The brush roller of a robot vacuum floats with the floor in a carrier; 500,000 a year. Measure from the roller's axis, and along it from the robot's middle. The roller is 40 mm in diameter. It is driven near +80 through a 10 x 19 x 5 ball bearing, and its other end, near -90, turns in a 12 mm square cap that enters from below. The chassis pivots the carrier 55 ahead and 3 above, in pockets 6.4 wide at 82 to 93 and -94 to -83. It swings 5.5 degrees up and 2 down, where a ledge of the cover beyond -98 stops it. A 27.7 mm motor, with a 10 mm boss and two screws 16 apart, has its shaft 34 ahead and 18 above. An idler gear, 36.8 across, turns on a 2 mm pin 12.8 ahead and 11.4 above. Air leaves at 45 degrees up and rearward, through a seal with a neck 64.6 x 18.6, 26 from the axis. The chassis opening is 196 wide. A frame snaps on from below and holds the cap up: two tabs, 14 wide, hook over the carrier's front edge 25 ahead, at -60 and 24, and two latches 32.5 behind come up through slots at 52 to 64 and -74 to -62 and hook outward. The gear case has a cover with two 2.2 mm screws, one 24 ahead and 34.5 above, the other 13.5 behind and 12 above. Peak torque is 0.17 N m.

Roller, motor and gears must keep their centres while everything floats, so one moulding holds them all. PC-ABS is stiff, and shrinks little enough for the gear centres.

A hood of 21.5 radius leaves 1.5 round the roller, with 2.2 walls. A funnel leads from it to a flat facet 26 from the axis, where the seal buttons into its hole.

The drive end's wall is also the back of the gear case. Bearing seat, idler pin and motor boss thus lie in one piece of steel in the mould, and one side slide forms the case. The bearing's seat is 18.94 and the pin's 1.986, both press fits.

At the other end two guides take the square cap from below, so the roller drops out for cleaning. Trunnions of 6 mm run in the pockets. A lug beyond the idle end lands on the cover's ledge and ends the downward swing.

CAD program (CadQuery, mm):

```python
"""Roller carrier. The origin lies on the floor under the robot's middle, the front is -y and up is +z; the roller's axis runs along x at y = -31, z = 20."""

import math
import cadquery as cq

WALL, STOUT = 2.2, 3  # usual wall; wall of the wide plates
DRAFT = 1.0
FINE = 0.6
SMALL = 2.2  # thread-forming screws
PILOT = {SMALL: 1.7}
BOSS = {SMALL: 5}
PIN_HOLE = 1.986
UNDER = 10
FLOOR = 20
KEEL_TOP = UNDER + STOUT
ROLLER_X = -5
ROLLER_Y = -31
ROLLER_Z = 20
BAY_HALF = 98
CARRIER_PIVOT = (-86, 23)
CARRIER_Z = 9
CHAMBER_R = 21.5
CARRIER_IDLE, CARRIER_DRIVE, CARRIER_FRONT, CARRIER_REAR, CASE_RIM = -94.3, 79.5, -56, 15.5, 93.2
ROLLER_MOTOR, ROLLER_STAGES, ROLLER_H = (-65, 38), [(0.6, 14, 60), (0.7, 18, 31)], [(89.7, 92.8), (85.8, 89.3)]  # 7.4 to 1
CASE_SCREWS, FACET, THROAT_HALF, THROAT_LOW, THROAT_HIGH = [(-55, 54.5), (-17.5, 32)], 26, 31, 15, -1
SEAL_NECK = 1.3
FRAME_TABS = (-60, 24)
TAB_W = 14
LATCH_OFF = 52
LATCH_Y = 1.5
LATCH_TRAVEL = 3
LATCH_BOSS = 11.5
LATCH_HOOK = 17.1
LUG = (-49, -41)
SIDES = (1, -1)


def polar(r, angle, x=0, y=0):
    return x + r * math.cos(math.radians(angle)), y + r * math.sin(math.radians(angle))


def bearing(a, b):
    return math.degrees(math.atan2(b[1] - a[1], b[0] - a[0]))


def lean(height, draft=FINE):
    return height * math.tan(math.radians(draft))


def sideways(x):
    """Sketch in (y, z), extrude along x."""
    return cq.Workplane("YZ", origin=(x, 0, 0))


def slab(x0, x1, y0, y1, start, end, draft=0):
    """A rectangle drawn at z = start and extruded to end; its sides lean in by draft on the way."""
    plane = cq.Workplane("XY", origin=((x0 + x1) / 2, (y0 + y1) / 2, start))
    return plane.rect(abs(x1 - x0), abs(y1 - y0)).extrude(end - start, taper=draft)


def post(d, places, start, end, draft=0):
    """Round posts along x at places (y, z)."""
    return sideways(start).pushPoints(places).circle(d / 2).extrude(end - start, taper=draft)


def lobes(start, end, *circles, draft=0):
    """The outline of a belt laid anticlockwise round circles (y, z, r), extruded along x."""
    ways = [
        math.degrees(math.atan2(b[1] - a[1], b[0] - a[0]) - math.acos((a[2] - b[2]) / math.dist(a[:2], b[:2])))
        for a, b in zip(circles, circles[1:] + circles[:1])
    ]
    x, y, r = circles[0]
    outline = sideways(start).moveTo(*polar(r, ways[-1], x, y))
    for k, (x, y, r) in enumerate(circles):
        nx, ny, nr = circles[(k + 1) % len(circles)]
        middle = ways[k - 1] + (ways[k] - ways[k - 1]) % 360 / 2
        outline = outline.threePointArc(polar(r, middle, x, y), polar(r, ways[k], x, y)).lineTo(*polar(nr, ways[k], nx, ny))
    return outline.close().extrude(end - start, taper=draft)


THROAT = cq.Plane(origin=(0, ROLLER_Y, ROLLER_Z), xDir=(1, 0, 0), normal=(0, 1, 1))  # square to the air's way from roller to bin; its y runs down the slope


def across_throat(depth):
    """All that lies under a plane square to the throat, that far from the roller's axis."""
    return cq.Workplane(THROAT).workplane(offset=depth).rect(600, 600).extrude(-300)


def centres(stages):
    return [module * (pinion + wheel) / 2 for module, pinion, wheel in stages]


PIVOT_POCKETS = [(CARRIER_DRIVE + 2.5, 93), (CARRIER_IDLE + 0.4, -83)]


def between(a, b, from_a, from_b):
    """The upper of the two points that lie from_a from a and from_b from b."""
    d = math.dist(a, b)
    return polar(from_a, bearing(a, b) + math.degrees(math.acos((from_a**2 + d * d - from_b**2) / (2 * from_a * d))), *a)


ROLLER = (ROLLER_Y, ROLLER_Z)
ROLLER_IDLER = between(ROLLER_MOTOR, ROLLER, *centres(ROLLER_STAGES))
ROLLER_MOTOR_SCREWS = [polar(8, angle, *ROLLER_MOTOR) for angle in (72, 252)]
LATCHES = [(ROLLER_X + side * LATCH_OFF, side) for side in SIDES]
CASE_BACK, CAP_FRONT, ROLLER_MOTOR_X = CARRIER_DRIVE + 2, CARRIER_IDLE + 6.2, CARRIER_DRIVE - 0.3


def case(start, end, grow=0, draft=0):
    """Round motor, idler and socket."""
    belt = lobes(start, end, (*ROLLER_MOTOR, 13.4 + grow), (*ROLLER, 14.4 + grow), draft=draft)
    return belt.union(post(2 * (21 + grow), [ROLLER_IDLER], start, end, draft))


def hood(grow):
    r = CHAMBER_R + grow
    foot = r + lean(ROLLER_Z - CARRIER_Z, DRAFT)
    return (
        sideways(-100)
        .moveTo(ROLLER_Y - foot, CARRIER_Z)
        .lineTo(ROLLER_Y + foot, CARRIER_Z)
        .lineTo(ROLLER_Y + r, ROLLER_Z)
        .threePointArc((ROLLER_Y, ROLLER_Z + r), (ROLLER_Y - r, ROLLER_Z))
        .close()
        .extrude(200)
    )


def limits(x0, x1):
    return slab(x0, x1, -100, 100, CARRIER_Z, 60, FINE)


def funnel(grow):
    return (
        slab(-THROAT_HALF - 3 - grow, THROAT_HALF + 3 + grow, ROLLER_Y + 4, 1.5 + grow, CARRIER_Z, 60, FINE)
        .intersect(across_throat(FACET - WALL + grow))
        .intersect(slab(-60, 60, -60, 60, 0, ROLLER_Z + CHAMBER_R + grow - 0.5))
    )


def make_roller_carrier():
    pz = CARRIER_PIVOT[1]
    idle_out = CARRIER_IDLE - WALL
    carrier = (
        slab(idle_out, CARRIER_DRIVE + 0.5, CARRIER_FRONT, CARRIER_REAR, CARRIER_Z, CARRIER_Z + WALL)
        .edges("|Z")
        .fillet(1.5)
        .union(hood(WALL).intersect(limits(idle_out, CARRIER_DRIVE + 1)))
        .union(funnel(WALL))
    )

    # gear case, which is the chamber's end wall as well
    back = case(CARRIER_DRIVE - 1, CASE_BACK)
    for y, z in CASE_SCREWS:
        root = polar(5, bearing((y, z), ROLLER_IDLER), y, z)
        back = back.union(lobes(CARRIER_DRIVE - 1, CASE_BACK, (y, z, 2.4), (*root, 2.9)))
        back = back.union(slab(CARRIER_DRIVE - 1, CASE_BACK, y - 2.4, y + 2.4, z - 12, z))
    back = back.union(lobes(CARRIER_DRIVE - 1, CASE_BACK, (*CARRIER_PIVOT, 3), (*polar(4, 215, *ROLLER_MOTOR), 7)))
    carrier = carrier.union(back.intersect(slab(CARRIER_DRIVE - 0.3, 100, -120, 100, 5, 70, FINE)))
    seat = (
        sideways(ROLLER_MOTOR_X)
        .pushPoints([(ROLLER_MOTOR[0] + way * 8, 40) for way in SIDES])
        .rect(2, 60)
        .extrude(CASE_BACK - ROLLER_MOTOR_X)
    )
    carrier = carrier.union(seat.intersect(case(ROLLER_MOTOR_X, CASE_BACK, -0.1)))  # square seat of the motor
    carrier = carrier.union(case(CASE_BACK, CASE_RIM, draft=FINE))
    for at in CASE_SCREWS:
        root = polar(6, bearing(at, ROLLER_IDLER), *at)
        carrier = carrier.union(lobes(CASE_BACK, CASE_RIM - 0.2, (*at, 0.9), (*root, 0.9), draft=FINE))

    # bosses for thread-forming screws; each pilot has a lead-in at its mouth
    carrier = carrier.union(post(BOSS[SMALL], CASE_SCREWS, CASE_BACK, CASE_RIM, FINE))
    r, hole_to = PILOT[SMALL] / 2 + 0.04, CASE_RIM - 7
    pilot = [
        (hole_to, 0),
        (hole_to, r - lean(CASE_RIM - hole_to, 0.8)),
        (CASE_RIM - 0.4, r),
        (CASE_RIM + 0.1, r + 0.5),
        (CASE_RIM + 0.1, 0),
    ]
    for y, z in CASE_SCREWS:
        carrier = carrier.cut(cq.Workplane("XY", origin=(0, y, z)).polyline(pilot).close().revolve(360, (0, 0, 0), (1, 0, 0)))

    carrier = (
        carrier.cut(case(CASE_RIM, CASE_BACK, -1.7, FINE))
        .union(post(22.4, [ROLLER], CASE_BACK, ROLLER_H[1][0] - 0.4, DRAFT))
        .union(post(5.4, [ROLLER_IDLER], CASE_BACK, ROLLER_H[1][0] - 0.2, DRAFT))
        .union(post(6, [CARRIER_PIVOT], CASE_BACK, PIVOT_POCKETS[0][1] - 0.5, FINE))
    )

    # arm and trunnion at the idle end
    arm = lobes(-100, 0, (*CARRIER_PIVOT, 3), (ROLLER_Y - 19, pz - 1, 6))
    carrier = (
        carrier.union(arm.intersect(slab(idle_out, CARRIER_IDLE + 0.2, -120, 0, 14, 40, FINE)))
        .union(slab(idle_out + 0.05, CARRIER_IDLE + 0.15, CARRIER_FRONT, CARRIER_FRONT + 2.5, CARRIER_Z + 1, ROLLER_Z))
        .union(post(6, [CARRIER_PIVOT], CARRIER_IDLE - 0.5, PIVOT_POCKETS[1][1] - 0.5))
    )

    # chamber and throat
    carrier = carrier.cut(hood(0).intersect(limits(CARRIER_IDLE, CARRIER_DRIVE - 1.2))).cut(funnel(0))
    under = post(2 * CHAMBER_R - 0.2, [ROLLER], 70, 85)
    carrier = carrier.cut(under.intersect(slab(70, CARRIER_DRIVE - 0.3, -100, 0, -10, CARRIER_Z + 0.1, FINE)))
    neck = (
        cq.Workplane(THROAT)
        .workplane(offset=FACET - 6)
        .moveTo(0, (THROAT_HIGH + THROAT_LOW) / 2)
        .rect(2 * (THROAT_HALF + SEAL_NECK), THROAT_LOW - THROAT_HIGH + 2 * SEAL_NECK)
        .extrude(7)
        .edges(cq.selectors.ParallelDirSelector(THROAT.zDir))
        .fillet(5 + SEAL_NECK)
    )
    carrier = carrier.cut(neck)

    # slot for the roller's bearing cap
    for side in SIDES:
        guide = slab(
            CARRIER_IDLE - 0.5, CAP_FRONT - 0.7,
            ROLLER_Y + side * 6, ROLLER_Y + side * 8.2,
            ROLLER_Z + CHAMBER_R + 1, ROLLER_Z - 6, FINE,
        )
        carrier = carrier.union(guide.intersect(hood(1)))
    carrier = carrier.union(
        slab(
            CARRIER_IDLE - 0.5, CAP_FRONT - 0.7,
            ROLLER_Y - 0.9, ROLLER_Y + 0.9,
            ROLLER_Z + CHAMBER_R + 0.5, ROLLER_Z + 6.05, FINE,
        )
    )
    carrier = carrier.union(slab(-BAY_HALF - 3, idle_out + 1, *LUG, KEEL_TOP, FLOOR - 4.4))  # the lug that ends the float

    carrier = (
        carrier.cut(post(18.94, [ROLLER], ROLLER_H[1][0] - 5.4, 90))  # seat of a 6800 bearing, which the socket's gear shuts in
        .cut(post(15, [ROLLER], CARRIER_DRIVE - 3, 86))
        .cut(post(10.1, [ROLLER_MOTOR], CARRIER_DRIVE - 3, 86))
        .cut(post(2.8, ROLLER_MOTOR_SCREWS, CARRIER_DRIVE - 3, 86))
        .cut(post(PIN_HOLE, [ROLLER_IDLER], CARRIER_DRIVE + 1, 90))
    )
    for x, side in LATCHES:
        carrier = carrier.cut(
            slab(
                x + side * (LATCH_BOSS - LATCH_TRAVEL - 3.7), x + side * (LATCH_HOOK + 0.1),
                LATCH_Y - 3.7, LATCH_Y + 3.7,
                CARRIER_Z, CARRIER_Z + WALL,
            )
        )
    tabs = (
        cq.Workplane("XY", origin=(0, 0, CARRIER_Z))
        .pushPoints([(x, CARRIER_FRONT) for x in FRAME_TABS])
        .rect(TAB_W + 0.6, 0.8)
        .extrude(WALL)
    )
    return carrier.cut(tabs)


result = make_roller_carrier()
```
